- Fastens the thigh cuff of a leg brace. The cuff's flap goes through a wire loop, folds back and must hold on its own outer face, wherever the thigh's size lets it land.
- The folded-back tail is about 115 mm long and 103 mm high, curved to a radius of about 75 mm. This piece is sewn to its inner face.
- Edge bindings cover 8 mm along the top and bottom.
- The face it lands on is loop fabric.
- Space between the layers: 1.5 mm.
- The cuff pushes the thigh with up to about 30 N.
- Opened several times a day; washed with the cuff.
- Quantity: 1,000 a year.

Loop fabric is already there, so the tail only needs the hook half. Hook tape 1.5 mm thick fills the space between the layers and bends easily to this radius.

The bindings leave 103 − 2 × 8 = 87 mm of clear height. I make the tape 80 mm high, so it lies flat with 3.5 mm to spare at each edge. It is about 59 mm long, half the tail. The rest stays free of hooks: the fold can bend, and fingers find a clear end to pull.

That gives 4,700 mm² of grip. Even the full 30 N spreads to 0.006 MPa, so wear and lint will decide its life before load does. It is a plain rectangle, cut on a steel-rule die. Since the hooks sit on the tail, they travel with it to any thigh size.

The model, in FreeCAD:

```python
"""Thigh tape."""

import math

import FreeCAD as App
import Part
from FreeCAD import Vector

FOAM = 5
HOOK_TAPE = (38, 50, 1.5)
THIGH_CUFF_X = (-50, 135)
THIGH_CUFF_R = 65
THIGH_CUFF_Z = -5.2
THIGH_TAPE = (-20, 22, 80)


def polar(radius, degrees, z=0):
    return Vector(radius * math.cos(math.radians(degrees)), radius * math.sin(math.radians(degrees)), z)


def on_wheel(wheel, angle, run, z=0):
    """The end of a band that leaves the wheel at this bearing and runs straight on (backward, if run is negative)."""
    x, y, radius = wheel
    return Vector(x, y, z) + polar(radius, angle) + polar(run, angle + 90)


def grown(wheel, by):
    return wheel[0], wheel[1], wheel[2] + by


OVERLAP = FOAM + HOOK_TAPE[2]  # from a flap to the layer under it
THIGH_WHEEL = (THIGH_CUFF_X[1] - OVERLAP - THIGH_CUFF_R, THIGH_CUFF_R - THIGH_CUFF_Z, THIGH_CUFF_R - FOAM / 2)


def tape_band(wheel, first, last, width):
    """Hook tape that lies round a wheel, between two bearings."""
    spots = [(first, -3), (first, 0), ((first + last) / 2, 0), (last, 0), (last, 3)]
    outer, inner = [
        [on_wheel(grown(wheel, out), angle, run, -width / 2) for angle, run in spots]
        for out in (HOOK_TAPE[2] / 2, -HOOK_TAPE[2] / 2)
    ]
    inner.reverse()
    edges = []
    for side, other in ((outer, inner), (inner, outer)):
        edges += [
            Part.LineSegment(side[0], side[1]).toShape(),
            Part.Arc(side[1], side[2], side[3]).toShape(),
            Part.LineSegment(side[3], side[4]).toShape(),
            Part.LineSegment(side[4], other[0]).toShape(),
        ]
    return Part.Face(Part.Wire(edges)).extrude(Vector(0, 0, width))


def make_thigh_tape():  # sewn under the tail, so that it grips wherever the tail lands
    return tape_band(grown(THIGH_WHEEL, 1.5 * OVERLAP), *THIGH_TAPE)


result = make_thigh_tape()
Part.show(result)
```
